At the middle of a dial gauge two hands turn on one axis at different speeds, and this piece keeps them apart: the slow hand's wheel runs on its outside, the fast hand's 0.99 mm arbor passes through it. All heights count forward from the rear face of the main plate, which is 1.5 mm thick with a 4.0 mm hole. A ruby bearing, 2.5 mm in diameter and 1 mm thick, must sit flush with that rear face, true to the outside. The slow wheel has a 1.9 mm bore and lies between 1.55 and 4.05 mm; the fast hand's hub may come down to about 4.25 mm. Loads are the weight of the slow wheel and the hands, and the light push of the gear teeth. Quantity: 8,000 a year, running dry and indoors.

If the slow wheel ran directly on the fast arbor, its friction would drag on the fast hand. A fixed pipe between them takes that drag. Brass C360 turns cleanly at this size; pipe, foot and bore are cut in one chucking and the jewel's seat in a second.

The foot is 4.03 mm in diameter, 0.03 mm tight in the plate, and as long as the plate is thick. Its front edge enters the plate first and, left sharp, could shave the hole or start askew, so it has a lead 0.2 mm long, down to 3.85 mm; the 1.3 mm behind the lead grips the plate. The pipe is 1.87 mm outside, which gives the wheel 0.03 mm of play, and 1.2 mm inside, which clears the arbor by 0.1 mm all round. That leaves a wall of 0.33 mm.

It ends 3.9 mm up, 0.15 mm below the end of the wheel's tube, so the wheel bears on 2.35 mm of it and nothing above can touch the pipe. From the rear, a 2.49 mm seat takes the jewel. It is 1.1 mm deep, so the jewel can be pressed flush without bottoming. Pressing the foot into the plate closes this seat by up to about 0.02 mm, which would treble the jewel's 0.01 mm of interference, so the seat must be reamed back to 2.49 mm in the plate before the jewel goes in.

CAD program (OpenSCAD, mm):

```openscad
// Centre pipe. Holds the centre jewel, and carries the counter wheel clear of the centre arbor.
//
// The main plate's rear face, from which the brief counts heights, lies at z = 14.8 here; +z is forward.

$fn = 96;

RUN = 0.03;
FINE_PRESS = 0.01;
PRESS = 0.02;
UNGROUND = 0.01;  // more interference on a seat that is only turned
PLATE_T = 1.5;
PLATE_Z = 14.8;
JEWEL_D = 2.5;
JEWEL_T = 1;
PIPE_SEAT = 4;
PIPE_D = 1.9;
PIPE_BORE = 1.2;
PIPE_TOP = 18.7;
PLATE_TOP = PLATE_Z + PLATE_T;

PIPE_RECESS = JEWEL_T + 0.1;
LEAD_L = 0.2;  // the foot's front edge, which enters the plate first
LEAD_D = PIPE_SEAT - 0.15;

module pipe() {
    seat_r = (PIPE_SEAT + PRESS + UNGROUND) / 2;
    pipe_r = (PIPE_D - RUN) / 2;
    bore_r = PIPE_BORE / 2;
    jewel_r = (JEWEL_D - FINE_PRESS) / 2;

    rotate_extrude()
        polygon([
            [jewel_r, PLATE_Z],
            [seat_r, PLATE_Z],
            [seat_r, PLATE_TOP - LEAD_L],
            [LEAD_D / 2, PLATE_TOP],
            [pipe_r, PLATE_TOP],
            [pipe_r, PIPE_TOP],
            [bore_r, PIPE_TOP],
            [bore_r, PLATE_Z + PIPE_RECESS],
            [jewel_r, PLATE_Z + PIPE_RECESS],
        ]);
}

pipe();
```
